This part holds a burette's valve unit on a GL45 bottle neck (45 x 4 thread, 30 mm bore) and lets it swivel to any angle and stay there. Heights count from the bottle's rim: the unit's round foot, 39.6 mm across, has its underside at 2.5 mm and the top of its edge at 5 mm; three brake lobes on it reach a 40.5 mm circle at 12 to 13 mm; a hood with a 45 mm opening begins at 3 mm; and tubes pass down within a 29 mm circle. It must seal on the rim, be tightened by hand with about 1,200 N mm, carry 16 N when someone lifts a full bottle by the burette, and bear reagent vapour and steam at 121 °C, at 3,000 a year.

Screw cap and swivel bearing are one PP moulding, because PP bears the steam and is springy enough to snap over the foot.

The skirt is 20 mm deep, which gives five turns of thread. Its 2.5 mm roof has a 33 mm opening, so it lies on the rim all round the 30 mm bore and still lets the tubes through.

Above the roof a sleeve with a 40 mm bore takes the foot. A bead narrows it to 38.4 mm and catches the foot's edge by 0.6 mm all round, which carries the 16 N. The sleeve stretches by 1.2 / 38.4 = 3% as the foot goes in. Its wall is only about 2 mm, so the three lobes, 0.25 mm larger in radius than the bore, can press it out of round and brake the swivel.

Sixteen finger grooves, about 1 mm deep, give grip for tightening. The thread's core unscrews, and the bead strips off the mould's pin.

The part in CadQuery (millimetres):

```python
"""Collar."""

import cadquery as cq

WALL = 2
GL45 = 45
COLLAR_R, COLLAR_DEEP, COLLAR_ROOF, FLUTES = 25.5, 20, 2.5, 16
SWIVEL_R, SWIVEL_H, BEAD = 20, 14, 0.8


def flutes(count, r, depth, d, low, high, lean):
    """Finger grooves round a grip of radius r, deeper toward high."""
    way = cq.Vector(-lean, 0, high - low)
    plane = cq.Plane(origin=(r - depth + d / 2, 0, low), xDir=(high - low, 0, lean), normal=way)
    flute = cq.Workplane(plane).circle(d / 2).extrude(way.Length)
    return [flute.rotate((0, 0, 0), (0, 0, 1), 360 * (i + 0.5) / count) for i in range(count)]


low, catch = -COLLAR_DEEP, COLLAR_ROOF + 2.6
points = [
    (GL45 / 2 + 0.8, low),
    (COLLAR_R + 0.9, low),
    (COLLAR_R + 0.8, low + 2.5),
    (COLLAR_R + 0.2, low + 3),
    (COLLAR_R - 0.1, COLLAR_ROOF),
    (SWIVEL_R + WALL, COLLAR_ROOF),
    (SWIVEL_R + WALL - 0.2, SWIVEL_H),
    (SWIVEL_R + 0.5, SWIVEL_H),
    (SWIVEL_R, SWIVEL_H - 0.8),
    (SWIVEL_R, catch + 3),
    (SWIVEL_R - BEAD, catch + 1),
    (SWIVEL_R - BEAD, catch + 0.4),
    (SWIVEL_R, catch),
    (SWIVEL_R, COLLAR_ROOF),
    (16.5, COLLAR_ROOF),
    (16.5, 0),
    (GL45 / 2, 0),
    (GL45 / 2, low + 0.8),
]
outline = (
    cq.Sketch()
    .polygon(points + points[:1])
    .vertices(
        cq.selectors.NearestToPointSelector((COLLAR_R + 0.8, low + 2.5, 0))
        + cq.selectors.NearestToPointSelector((COLLAR_R - 0.1, COLLAR_ROOF, 0))
    )
    .fillet(1)
    .reset()
)

# GL45 cap; its roof seals on the rim, its bead holds the valve unit's foot
collar = cq.Workplane("XZ").placeSketch(outline).revolve(360, (0, 0, 0), (0, 1, 0))
for flute in flutes(FLUTES, COLLAR_R, 0.9, 20, low + 3.2, COLLAR_ROOF + 1, 0.3):
    collar = collar.cut(flute)

result = collar
```
